On top of a servo motor, a hood must turn the power lead forward, hold it, and press its contact carrier onto a seal. Origin: the top land, midway between two M2.5 tapped holes at y ±9; x points rearward.

- Metal to stand on: x −3.4 to 6.7. The parts ahead and behind are level with it but must not be touched.
- Contact carrier: centred at x 2. Its shoulder is 15.2 by 6.6 mm, with a 5 by 1.2 mm tab forward, and 0.95 mm thick, and must be held with its underside 1.2 mm above the land. Its body, 12.6 by 4 mm, rises through the shoulder to 3.2 mm above the land. A gate stub 2 mm wide stands up to 0.5 mm proud in the middle of the shoulder's rear edge.
- Lead: 7 mm jacket, leaving forward, with a crimped ring 8.6 mm across and 2.5 mm long. Pull 50 N.
- The inside is filled with resin, poured with the hood upside down.
- Room: 20 mm high, 28 mm wide, nothing behind x 10.
- Live cores at 325 V; about 95 °C.
- 20,000 a year.

The hood insulates live cores on a hot motor, so it is moulded in flame-retardant PBT-GF30. It is open below for the core of the mould and for the resin. A slide forms the lead's bore and the flare round it.

The lead's axis lies 6.3 mm up. Half the ring, 0.2 mm of room and a 2.2 mm roof bring the height to 13 mm. The front reaches to x −15.3, which gives the cores room to turn down into the carrier. The ring cannot pass the 7 mm bore, so the wall takes the 50 N.

A step 2.15 mm above the land holds the carrier's shoulder down, so the seal's height does not depend on screw torque. The screws clamp solid pads 4 mm thick, in pockets open to the sides. Between the shoulder's seat and the screw holes only 0.1 mm of wall would be left, so the recess below the step runs 0.8 mm into the holes. Resin that rises past the step would run out through them, so silicone pins 3.2 mm thick plug both holes, which taper from 3.0 to 2.9 mm, until it has set. Only the part over the bracket stands on metal; the overhangs are relieved by 0.3 mm, so they cannot lift the hood off its seal. The outside has 2° of draft.

The model, in CadQuery:

```python
"""Power hood."""

from math import radians, tan
import cadquery as cq

SQUARE = 60
REAR_AT = 45.2
COVER_AT = 55.3
DRAFT = 1
GATE_W, GATE_ROOM = 2, 0.6  # a moulding's edge gate, and the room for its stub, which stands 0.5 proud at most
PAN_HOLE = 2.9
CONTACT_L = 12
CONTACT_FROM = 21.2
CARRIER_SLOT = (12.8, 4.2)
CARRIER_SLOT_R = 1.8
CARRIER_LIP = 1.3
HOOD_W, HOOD_WALL, HOOD_DRAFT, HOOD_EDGE, HOOD_SCREW_Y, HOOD_PAD, POCKET_W = 24, 2.2, 2, 0.9, 9, 4, 5.8
GASKET_FITTED = 1.2
SKIRT = 0.9
HOOD_BOSS = 8
SEAT_FROM = -3.2
HOLLOW_NECK = 6.2
RECESS_NECK = 8.3
POWER_AT, POWER_H, POWER_CABLE, POWER_CABLE_Z = 48.6, 13, 7, 6.3
POWER_PLAN = [(-15.3, HOOD_W / 2), (3.8, HOOD_W / 2), (7, 8.8)]
POWER_SLOPE = (3.4, 5.6)  # how far the top stands back from the rear, and the height where that begins
POWER_FOOT, OVERHANG_GAP = (REAR_AT - POWER_AT + 0.15, COVER_AT - POWER_AT - 0.15), 0.3  # it stands on the rear bracket, clear of housing and cover
FLARE_D, FLARE_TIP, FLARE_L = 11.4, 8.7, 2.7  # the tip keeps a wall that the melt can fill
FLARE_MID = (-1.0727, 4.7420)  # halfway along the flare's curve, which leaves the tip almost straight
POWER_SLOT_AT = 50.6
BUSH_WALL = 0.95
BUSH_PLAY = 0.1
CARRIER_X = POWER_SLOT_AT - POWER_AT
CARRIER_TOP = CONTACT_FROM + CONTACT_L - SQUARE / 2
CARRIER_RIM = CARRIER_SLOT[1] / 2 + CARRIER_LIP - BUSH_PLAY


def lean(length, angle):
    return length * tan(radians(angle))


POWER_EXIT = POWER_PLAN[0][0] + lean(POWER_CABLE_Z, HOOD_DRAFT)


def hood_form(plan, high, slope, inset=0):
    """A hood's outside with its sloping back or, inset by the wall, its hollow."""
    back, knee = slope
    facing = cq.Vector(high - knee, 0, back).normalized()
    outline = cq.Workplane("XY").polyline([(x, -y) for x, y in plan] + plan[::-1]).close()
    if inset:
        outline = outline.offset2D(-inset, "intersection")
    form = outline.extrude(high - inset, taper=HOOD_DRAFT)
    corner = cq.Vector(plan[-1][0] - back, 0, high) - facing * inset
    behind = cq.Workplane(cq.Plane(corner, (0, 1, 0), facing)).rect(60, 60).extrude(30)
    return (
        form.cut(behind)
        .edges()
        .filter(lambda e: e.Center().z > 0.1)
        .fillet(0.4 if inset else HOOD_EDGE)
    )


def facing_down(z):
    return cq.Workplane(cq.Plane((0, 0, z), (1, 0, 0), (0, 0, -1)))


def screw_pockets(z, wide, deep):
    """A notch round each hood screw, open to the side."""
    return (
        facing_down(z)
        .pushPoints([(0, -HOOD_SCREW_Y - 3), (0, HOOD_SCREW_Y + 3)])
        .slot2D(6 + wide, wide, 90)
        .extrude(deep, taper=DRAFT)
    )


def screw_seats(x, neck, z, deep):
    """The two rear corners of a hood, behind x and outside the neck."""
    middle = neck + HOOD_W / 2
    corners = (
        cq.Sketch()
        .push([(x + HOOD_W / 2, -middle), (x + HOOD_W / 2, middle)])
        .rect(HOOD_W, HOOD_W)
        .reset()
        .vertices()
        .fillet(1.2)
    )
    return facing_down(z).placeSketch(corners).extrude(deep, taper=DRAFT)


def rounded_block(x, length, width, radius, high):
    return cq.Workplane("XY", origin=(x, 0, 0)).rect(length, width).extrude(high).edges("|Z").fillet(radius)


def carrier_block(wider, high):
    length, width = (size + 2 * wider for size in CARRIER_SLOT)
    return rounded_block(CARRIER_X, width, length, CARRIER_SLOT_R + wider, high)


def gasket_recess(plan):
    front, rear, side = plan[0][0] + SKIRT, plan[-1][0] - SKIRT, plan[0][1] - SKIRT
    half = [(front, side), (SEAT_FROM, side), (SEAT_FROM, RECESS_NECK), (rear, RECESS_NECK)]
    return (
        cq.Workplane("XY")
        .polyline(half + [(x, -y) for x, y in half[::-1]])
        .close()
        .extrude(GASKET_FITTED)
        .edges("|Z")
        .edges("not(<X or >X or <Y or >Y)")
        .fillet(0.7)
        .edges("|Z")
        .edges("<X or >X or <Y or >Y")
        .fillet(0.5)
    )


hollow = (
    hood_form(POWER_PLAN, POWER_H, POWER_SLOPE, HOOD_WALL)
    .cut(screw_pockets(POWER_H, HOOD_BOSS + 2 * lean(POWER_H, DRAFT), POWER_H + 1))
    .cut(screw_seats(0, HOLLOW_NECK - lean(POWER_H, DRAFT), POWER_H, POWER_H + 1))
)

flare = (
    cq.Workplane("XZ", origin=(POWER_EXIT, 0, POWER_CABLE_Z))
    .moveTo(-FLARE_L, FLARE_TIP / 2)
    .lineTo(-FLARE_L, 0)
    .lineTo(0.3, 0)
    .lineTo(0.3, FLARE_D / 2)
    .threePointArc(FLARE_MID, (-FLARE_L, FLARE_TIP / 2))
    .close()
    .revolve(360, (0, 0, 0), (1, 0, 0))
)

shell = hood_form(POWER_PLAN, POWER_H, POWER_SLOPE).union(flare).cut(hollow)

# the gasket's recess and the seat of the shoulder that squeezes it; skirt and screw pads stand on the metal
shell = shell.cut(gasket_recess(POWER_PLAN))
shell = shell.cut(carrier_block(CARRIER_LIP, GASKET_FITTED + BUSH_WALL))
# runs into the screw holes, which are plugged while the resin sets
shell = shell.cut(rounded_block(0, PAN_HOLE + 1.5, 2 * RECESS_NECK, 0.5, GASKET_FITTED + BUSH_WALL))

# a notch in the rear wall clears the stub of that shoulder's gate
shell = shell.cut(
    rounded_block(
        CARRIER_X + CARRIER_RIM + GATE_ROOM - HOOD_WALL / 2,
        HOOD_WALL,
        GATE_W + 2 * GATE_ROOM,
        0.3,
        GASKET_FITTED + BUSH_WALL + GATE_ROOM,
    )
)

shell = shell.cut(screw_pockets(POWER_H + 1, POCKET_W + 0.3, POWER_H + 1 - HOOD_PAD))
for y in (-HOOD_SCREW_Y, HOOD_SCREW_Y):
    shell = shell.cut(
        cq.Workplane(obj=cq.Solid.makeCone(PAN_HOLE / 2 + 0.05, PAN_HOLE / 2, HOOD_PAD, cq.Vector(0, y, 0)))
    )

shell = shell.cut(
    cq.Workplane("YZ", origin=(POWER_EXIT + HOOD_WALL + 0.4, 0, POWER_CABLE_Z))
    .circle(POWER_CABLE / 2)
    .extrude(-6)
)

shell = shell.cut(carrier_block(0, CARRIER_TOP))
for x, side in zip(POWER_FOOT, (-1, 1)):
    shell = shell.cut(
        cq.Workplane("XY", origin=(x + side * HOOD_W / 2, 0, 0)).rect(HOOD_W, HOOD_W).extrude(OVERHANG_GAP)
    )

result = shell
```
